Job: a free-turning wheel round the upper end of a pool cleaner, which rolls along walls and steps so that the cleaner does not stop against them.

It runs on a fixed ASA ring, 99.6 mm across and 3 mm thick, both faces free outside radius 45.6 mm. The ring's axis stands 60° from the floor, leaning forward. From its centre the hose pipe rises at 45°; its end is 156 mm away and 38 mm across. An upright wall must meet the wheel at least 30 mm before that end. The wheel goes on from the hose end, over a manifold 82 mm wide. Near the ring, stay within 6.5 mm below its mid-plane, because a strap ends there. Overall limit: 400 mm across.

Walls push in the wheel's plane with up to 10 N. Sand gets everywhere, and it must still turn. Sun, chlorine. 30,000 a year, fitted without tools.

PP suits a snap fit that runs in water with no grease. It must be a UV-stabilised grade, since plain PP turns brittle in the sun and the thin tabs would crack. Eighteen tabs, each 1 mm thick, hang free from the hub's roof and hook 1.4 mm under the ring. Bending at about 6.5 mm from the root, they strain 1.5 × 1 × 1.4/6.5² = 5% as they snap on. Rigid lugs between them rest on the ring's upper face. Radial play is 0.3 mm, so sand can wash out.

The rim is 369 mm across and dished 19.4 mm toward the hose, which puts it about 46 mm ahead of the hose end at a wall.

Six swept spokes, 2.6 mm thick with a 2.8 mm rib below, flare into the rim. One spoke alone, taken as a pinned strut, buckles at about 50 N against the 10 N asked.

The injection mould's parting follows the dish. Its upper half reaches down between the lugs to form the hooks' ledges, so no slides are needed.

The model, in build123d:

```python
"""Deflector. The wheel that rolls along walls and steps. Rigid lugs above and sprung tabs below hold its hub on the fixed ring, here called the track.
About 100 N push it on, and it peels off again when one side of the rim is lifted."""

from math import cos, radians, sin, tan
from build123d import *

DRAFT = 1
TRACK_R = 49.8
TRACK_T = 3
HUB_PLAY, HUB_R, HUB_Z, HUB_ROOF = 0.3, 54.5, (-1.2, 5.4), 1.3
TABS, TAB_W, TAB_DROP, LUG_W, LUG_REACH = 18, 6.4, 6.2, 9.2, 2
TAB_T, TAB_GAP = 1, 1.4  # each tab hangs free from the hub's roof
HOOK, HOOK_LEDGE_ANGLE = 1.4, 15  # reach under the track, and the slope by which it lets go
RIM_R, RIM_W, RIM_T, DISH, SPOKE_ROOT_Z = 181, 6.6, 4.2, 19.4, 3
SPOKES, SPOKE_T, SPOKE_RIB_W, SPOKE_RIB_H = 6, 2.6, 2.2, 2.8
SPOKE = [(53, -10, 3), (85, -13, -5), (115, -11, -3.5), (145, -6.5, 3), (165, -3, 10), (180, 0, 17.5)]  # radius, angles of its two edges


def slope(angle):
    return tan(radians(angle))


def polar(r, angle):
    return r * cos(radians(angle)), r * sin(radians(angle))


HUB_BORE_R = TRACK_R + HUB_PLAY
TAB_R = HUB_BORE_R + 0.15


def turned(points, arc=360):
    """The solid of revolution about Z of an outline of (radius, height)."""
    with BuildPart() as solid:
        with BuildSketch(Plane.XZ):
            Polygon(*points, align=None)
        revolve(revolution_arc=arc)
    return solid.part


def dish(r):
    """Height of the spokes' middle surface at that radius."""
    return SPOKE_ROOT_Z + (DISH - SPOKE_ROOT_Z) * (r - HUB_R) / (RIM_R - RIM_W / 2 - HUB_R)


def spoke():
    """A swept blade that flares into the rim, with a rib under it."""
    ends = (HUB_R - 3, RIM_R + 1)
    rib = [(r, 0.5 * a + 0.5 * b, SPOKE_RIB_W / 2 / radians(r)) for r, a, b in SPOKE]
    with BuildPart() as blade:
        for edges, top, under in ((SPOKE, SPOKE_T / 2, SPOKE_T / 2), ([(r, mid - w, mid + w) for r, mid, w in rib], 0, SPOKE_T / 2 + SPOKE_RIB_H)):
            with BuildPart():
                with BuildSketch(Plane.XY.offset(-6)):
                    with BuildLine():
                        lead = Spline(*[polar(r, a) for r, a, _ in edges])
                        trail = Spline(*[polar(r, b) for r, _, b in edges])
                        RadiusArc(lead @ 0, trail @ 0, -edges[0][0])
                        RadiusArc(lead @ 1, trail @ 1, -edges[-1][0])
                    make_face()
                extrude(amount=DISH + 10)
                lift = under - SPOKE_T / 2
                add(turned([(ends[0], dish(ends[0]) - under + lift * 0.6), (ends[0] + 20, dish(ends[0] + 20) - under), (ends[1] - 35, dish(ends[1] - 35) - under),
                            (ends[1], dish(ends[1]) - under + lift), (ends[1], dish(ends[1]) + top), (ends[0], dish(ends[0]) + top)]), mode=Mode.INTERSECT)
    return blade.part


def hub_segment(outline, width):
    """A short length of a ring of that section, across X, with draft on both ends."""
    high, low = HUB_Z[1] + 1, -TAB_DROP - 1
    wide, narrow = width / 2, width / 2 - (high - low) * slope(DRAFT)
    with BuildPart() as segment:
        add(turned(outline, 360 / TABS).rotate(Axis.Z, -180 / TABS))
        with BuildSketch(Plane.YZ):
            Polygon((-narrow, low), (narrow, low), (wide, high), (-wide, high), align=None)
        extrude(amount=HUB_R, mode=Mode.INTERSECT)
    return segment.part


low, high = HUB_Z
roof, lug, back = high - HUB_ROOF, TRACK_T / 2 + 0.05, TAB_R + TAB_T
ring, hook, reach = back + TAB_GAP, TRACK_R - HOOK, TRACK_R - LUG_REACH
ledge = -lug - 0.05 - (TAB_R - hook) * slope(HOOK_LEDGE_ANGLE)
hooked = [(back + 0.1, roof), (TAB_R + 0.05, roof), (TAB_R, -lug - 0.05), (hook, ledge), (hook, ledge - 0.6), (TAB_R + 0.1, -TAB_DROP), (back - 0.1, -TAB_DROP)]
lugged = [(ring + 0.5, high), (reach + 0.5, high), (reach - 0.1, high - 0.6), (reach, lug), (HUB_BORE_R, lug), (HUB_BORE_R + 0.05, low + 0.4), (HUB_BORE_R + 0.45, low), (ring + 0.5, low)]
with BuildPart() as wheel:
    add(turned([(ring + 0.1, low), (HUB_R - 0.1, low), (HUB_R, dish(HUB_R)), (HUB_R - 0.05, high - 0.6), (HUB_R - 0.8, high), (TAB_R + 0.1, high), (TAB_R + 0.05, roof), (ring, roof)]))
    tab, rest = hub_segment(hooked, TAB_W), hub_segment(lugged, LUG_W)
    with PolarLocations(0, TABS):
        add(tab)
    with PolarLocations(0, TABS, start_angle=180 / TABS):
        add(rest)
    with BuildSketch(Plane.XZ):
        with Locations((RIM_R, DISH)):
            SlotOverall(RIM_W, RIM_T)
    revolve()
    with PolarLocations(0, SPOKES):
        add(spoke())

result = wheel.part
```
